This lid covers the top of a pool cleaner, and the hose turns on its neck. Positions: x from the middle, y rearward, z from the floor. The hose axis is at y −4.

It screws onto a turbine chamber: four 2.9 mm screws at 27.8 mm radius, on the diagonals, into bosses at z 179.5. The chamber's spigot rises inside the neck to z 189.5 and tapers there from 40 to 39.8 mm. A plastic washer, 40 to 55.4 mm across, lies at z 190. A collar of 62 mm bore stands at z 183 and snaps on by four windows, 12.8 mm wide, ahead, behind and at the sides, with sills at z 189.

The handle has four 6.8 mm bosses with 3.5 mm screws: x ±86, y −20, foot at z 155, and x ±81, y −56, z 141.5. It pulls up 100 N at y 61.

A 44 mm wide button needs a notch in front, up to z 129. A badge, 34 to 49 mm wide, is glued at y −71 to −51. The opening round the lid is 265 mm wide and 198 mm long; its front edge lies at y −98 and z 106.5 in the middle, and rises toward the sides. Full sun; 30,000 a year.

The lid lies in full sun, so it is light-stabilised ASA, moulded as a 3.5 mm dome. It measures 255 x 197 mm at the hem and stays clear of the opening. In front it does so only by height: the hem passes just over 1 mm above the opening's edge.

The handle's 100 N comes in beside the dome and leaves at the neck. A dome carries that better than a flat plate. Cups 12 mm across reach down to its screws and take the handle's bosses, so the bosses also locate it.

The neck is a ring of 48 mm with a 40.4 mm bore. It centres on the chamber's spigot, with 0.2 mm of play a side, and carries the washer at z 190.

Four hooks stand round it for the collar and overlap its sills by about 0.7 mm. Their undersides would need slides. Instead the crown has a window under each, and the core reaches up through it.

A raised edge, 0.9 mm high, frames the badge and hides its glue line. The front notch is 44.8 mm wide, 0.4 mm a side round the button.

The part in FreeCAD (millimetres):

```python
"""Lid. A terraced dome with a neck for the swivel; it is screwed to the upper chamber."""

import math
import FreeCAD as App
import Part
from FreeCAD import Vector

WALL, DRAFT = 3.5, 1
CLEAR_D = 3.9
SIDES = (1, -1)  # right, left
LINE_Y = -4


def polar(r, angle, at=(0, 0)):
    return (at[0] + r * math.cos(math.radians(angle)), at[1] + r * math.sin(math.radians(angle)))


CROWN_Z, CROWN_R, LID_SCREW_R = 183, 36, 27.8
LID_RINGS = [
    [(*polar(CROWN_R, 20 * k - 90, (0, LINE_Y)), CROWN_Z) for k in range(10)],
    [(0, -62, 173), (18, -60, 173), (34, -53, 174), (45, -41, 177), (51, -24, 180), (52, -4, 181), (48, 16, 181), (39, 33, 180), (22, 42, 177.5), (0, 44, 176.5)],
    [(0, -80, 151), (24, -77, 152), (44, -68, 158), (58, -52, 166), (65, -31, 172), (66, -3, 175), (62, 24, 174), (53, 46, 172), (30, 59, 166.5), (0, 61, 165)],
    [(0, -90, 126), (27, -87, 129.5), (50.5, -77, 141), (68, -59, 153), (76, -35, 161), (77, -2, 167), (72, 29, 165), (63, 57, 162), (36, 73, 154), (0, 75, 152)],
    [(0, -95.5, 114), (33, -93, 117), (64, -84, 125), (87, -67, 137.5), (96, -38, 153.5), (96, 0, 160), (90, 33, 158), (74, 63, 152), (42, 82, 143), (0, 85, 141)],
    [(0, -96.5, 112), (33.5, -94, 115), (66, -85, 123), (96, -68, 136), (110, -42, 150), (112, 0, 156), (104, 37, 153.5), (82, 67, 145), (45, 87, 138), (0, 92, 136)],
    [(0, -97.5, 110), (34, -95, 113), (68, -86, 121.5), (99.5, -70.5, 133), (113.5, -43.5, 142.5), (116, 0, 147), (108, 38.5, 144.5), (85, 70, 137.5), (46, 90, 131), (0, 95, 129)],
    [(0, -98.5, 108), (35, -96, 111), (70, -87, 120), (104, -74, 130.5), (122, -46, 140), (127.5, 0, 144.5), (118.5, 42, 142), (90, 74, 134), (48, 94, 127.5), (0, 100, 125.5)]]
LID_NOTCH, LID_DOME = 129, 3  # the top of the button's notch, and the ring down to which the dome is one smooth face
SCOOP = [(38, [(-84, 162), (-4, 186), (76, 166)]), (46, [(-84, 151), (-4, 174), (76, 155)]), (84, [(-84, 149), (-4, 170), (76, 153)])]
BADGE, BEZEL = [(-17, -71, 5), (17, -71, 5), (24.5, -51, 5), (-24.5, -51, 5)], (0.3, 2.2, 0.9)  # the bezel's inner and outer edge round the badge, and its height
HANDLE_SCREWS = [(86, -20, 151.5), (81, -56, 138)]
LID_BACK = 99.2
BUTTON_X = 22
SILL_Z = 189
NECK_Z = 190


def profile(points):
    """A half section (radius, z), to revolve about the neck's axis."""
    corners = [Vector(r, LINE_Y, z) for r, z in points]
    return Part.Face(Part.makePolygon(corners + corners[:1]))


def oblong(u0, u1, v0, v1, z):
    return Part.makePolygon([Vector(u, v, z) for u, v in ((u0, v0), (u1, v0), (u1, v1), (u0, v1), (u0, v0))])


def peg(at, d, length, draft=0.5):
    """A pin, boss or hole that narrows from its root by the draft."""
    if draft:
        return Part.makeCone(d / 2, d / 2 - length * math.tan(math.radians(draft)), length, Vector(*at))
    return Part.makeCylinder(d / 2, length, Vector(*at))


def pair(shape):
    """A feature and its twin on the left."""
    return [shape, shape.mirror(Vector(0, 0, 0), Vector(1, 0, 0))]


def half_ring(points, side=1):
    """The smooth curve through points that leaves the middle plane, and comes back to it, at right angles."""
    spots = [Vector(side * x, y, z) for x, y, z in points]
    n = len(spots) - 1
    slopes = [Vector(0, 0, 0) for _ in spots]
    slopes[0] = Vector(spots[1].x, 0, 0)
    slopes[n] = Vector(spots[n].x - spots[n - 1].x, 0, 0)
    for _ in range(40):  # settles on the slopes that keep the curvature continuous
        for k in range(1, n):
            slopes[k] = ((spots[k + 1] - spots[k - 1]) * 3 - slopes[k - 1] - slopes[k + 1]) * 0.25
    thirds = [s * (1 / 3) for s in slopes]
    poles = [spots[0], spots[0] + thirds[0]]
    poles += [(spots[k] + thirds[k]) * 2 - (spots[k + 1] - thirds[k + 1]) for k in range(1, n)]
    poles += [spots[n] - thirds[n], spots[n]]
    curve = Part.BSplineCurve()
    curve.buildFromPolesMultsKnots(poles, [4] + [1] * (n - 1) + [4], [float(k) for k in range(n + 1)], False, 3)
    return curve.toShape()


def closed(faces):
    skin = Part.makeCompound(faces)
    skin.sewShape()
    solid = Part.Solid(skin)
    if not solid.isValid():
        solid.fix(1e-7, 1e-7, 1e-3)
    if solid.Volume < 0:
        solid.reverse()
    return solid


def ringed(rings, smooth):
    """A solid through rings: a dome between a flat top and bottom. The first bands are one smooth face."""
    faces = []
    for side in SIDES:
        curves = [half_ring(ring, side) for ring in rings]
        faces += Part.makeLoft([Part.Wire([c]) for c in curves[:smooth + 1]], False, False, False, 8).Faces
        faces += [Part.makeRuledSurface(a, b) for a, b in zip(curves[smooth:], curves[smooth + 1:])]
    return closed(faces + [Part.Face(Part.Wire([half_ring(ring, s) for s in SIDES])) for ring in (rings[0], rings[-1])])


def normals(rails):
    """For each point of the rails, the step that moves the faces on both sides of it inward by one."""
    grid, out = [[Vector(*p) for p in rail] for rail in rails], []
    for j, rail in enumerate(grid):
        out.append([])
        for k, p in enumerate(rail):
            along = Vector(1 if k == 0 else -1, 0, 0) if abs(p.x) < 1e-6 else rail[k + 1] - rail[k - 1]
            ways = [along.cross(grid[i + 1][k] - grid[i][k]).normalize() for i in (j - 1, j) if 0 <= i < len(grid) - 1]
            out[-1].append((ways[0] + ways[-1]) * (1 / (1 + ways[0].dot(ways[-1]))))
    return out


def inward(rings, depth):
    return [[tuple(Vector(*p) + n * depth) for p, n in zip(ring, steps)] for ring, steps in zip(rings, normals(rings))]


def scoop(depth):
    """The hollow on each side of the lid's spine."""
    sections = []
    for x, floor in SCOOP:
        a, b, c = (Vector(x - 0.5 * depth, y, z - 1.05 * depth) for y, z in floor)
        walls = Part.makePolygon([c, Vector(c.x, c.y, 200), Vector(a.x, a.y, 200), a])
        sections.append(Part.Wire([Part.Arc(a, b, c).toShape(), *walls.Edges]))
    return pair(Part.makeLoft(sections, True, True))


def lid_rings(depth):
    rings = inward(LID_RINGS, depth)
    rings[0] = [(x, y, z - depth) for x, y, z in LID_RINGS[0]]
    return rings


def lid_body(depth, rim):
    """All under the lid's skin at that depth, closed by the rings of rim."""
    return ringed(lid_rings(depth) + rim, LID_DOME).cut(scoop(depth))


def lid_dome(depth):
    return ringed(lid_rings(depth)[:LID_DOME + 1] + [[(x, y, 95) for x, y, z in LID_RINGS[LID_DOME]]], LID_DOME)


def badge_prism(gap):
    """A column round the badge, with that gap to it."""
    arcs = []
    for k, (x, y, r) in enumerate(BADGE):
        corner = Vector(x, y, 140)
        a = (corner - Vector(*BADGE[k - 1][:2], 140)).normalize()
        b = (Vector(*BADGE[(k + 1) % len(BADGE)][:2], 140) - corner).normalize()
        m, n = Vector(a.y, -a.x, 0), Vector(b.y, -b.x, 0)
        centre = corner - (m + n) * (r / (1 + m.dot(n)))
        arcs.append([centre + way * (r + gap) for way in (m, (m + n).normalize(), n)])
    edges = []
    for k, arc in enumerate(arcs):
        edges.append(Part.Arc(*arc).toShape())
        edges.append(Part.LineSegment(arc[2], arcs[(k + 1) % len(arcs)][0]).toShape())
    return Part.Face(Part.Wire(edges)).extrude(Vector(0, 0, 60))


def round_neck(points, angle):
    """Four sectors with that section, about the lid's neck."""
    centre, up = Vector(0, LINE_Y, 0), Vector(0, 0, 1)
    sector = profile(points).revolve(centre, up, angle)
    return [sector.rotated(centre, up, 90 * k - angle / 2) for k in range(4)]


def lug_windows():
    """They undercut the hooks that hold the collar"""
    return round_neck([(30.35, CROWN_Z - 6), (32.7, CROWN_Z - 6), (32.45, SILL_Z + 0.2), (30.55, SILL_Z + 0.2)], 20)


def button_notch(top):
    x, flare = BUTTON_X + 0.4, (top - 100) * math.tan(math.radians(0.5))
    return Part.makeLoft([oblong(-x, x, -110, -80, top), oblong(-x - flare, x + flare, -110 - flare, -80 + flare, 100)], True, True)


def lid_screws():
    return [polar(LID_SCREW_R, 45 + 90 * k, (0, LINE_Y)) for k in range(4)]


hem = lid_rings(WALL)[-1]
hem_rim = [[(x, y, 95) for x, y, z in hem]]
edge = [Part.makeRuledSurface(half_ring(LID_RINGS[-1], s), half_ring(hem, s)) for s in SIDES]
outer, inner = lid_body(0, [[(x, y, 95) for x, y, z in LID_RINGS[-1]]]), lid_body(WALL, hem_rim)
lid = closed([f for body in (outer, inner) for f in body.Faces if f.BoundBox.ZMin > 96] + edge)

inside, outside = (badge_prism(d) for d in BEZEL[:2])
bezel = lid_dome(-BEZEL[2]).common(outside.cut(inside)).cut(lid_dome(WALL / 2))
lid = lid.fuse(bezel)
lid = lid.cut([button_notch(LID_NOTCH), Part.makeBox(60, 5, 30, Vector(-30, LID_BACK, 110))])

# cups for the handle's bosses
under = lid_body(WALL / 2, hem_rim)
cups, bores = [], []
for side in SIDES:
    for x, y, z in HANDLE_SCREWS:
        cups.append(peg((side * x, y, z), 12, 30, -DRAFT).common(under))
        bores += [peg((side * x, y, z + WALL), 7.6, 30, -DRAFT), peg((side * x, y, z), CLEAR_D, WALL, 0)]
lid = lid.fuse(cups)
for bore in bores:
    lid = lid.cut(bore)

neck = profile([(19, CROWN_Z - 1), (24.2, CROWN_Z - 1), (24, NECK_Z), (19, NECK_Z)])
lid = lid.fuse(neck.revolve(Vector(0, LINE_Y, 0), Vector(0, 0, 1), 360))
lid = lid.cut(peg((0, LINE_Y, CROWN_Z - 4), 40.4, 12))
lid = lid.cut([peg((x, y, CROWN_Z - 5), 3.2, 6, 0) for x, y in lid_screws()])
lid = lid.fuse(round_neck([(28.2, CROWN_Z - 1), (31.8, CROWN_Z - 1), (31.6, SILL_Z + 6), (30, SILL_Z + 9), (28.6, SILL_Z + 9)], 18))
lid = lid.cut(lug_windows())

result = lid.removeSplitter()
Part.show(result)
```
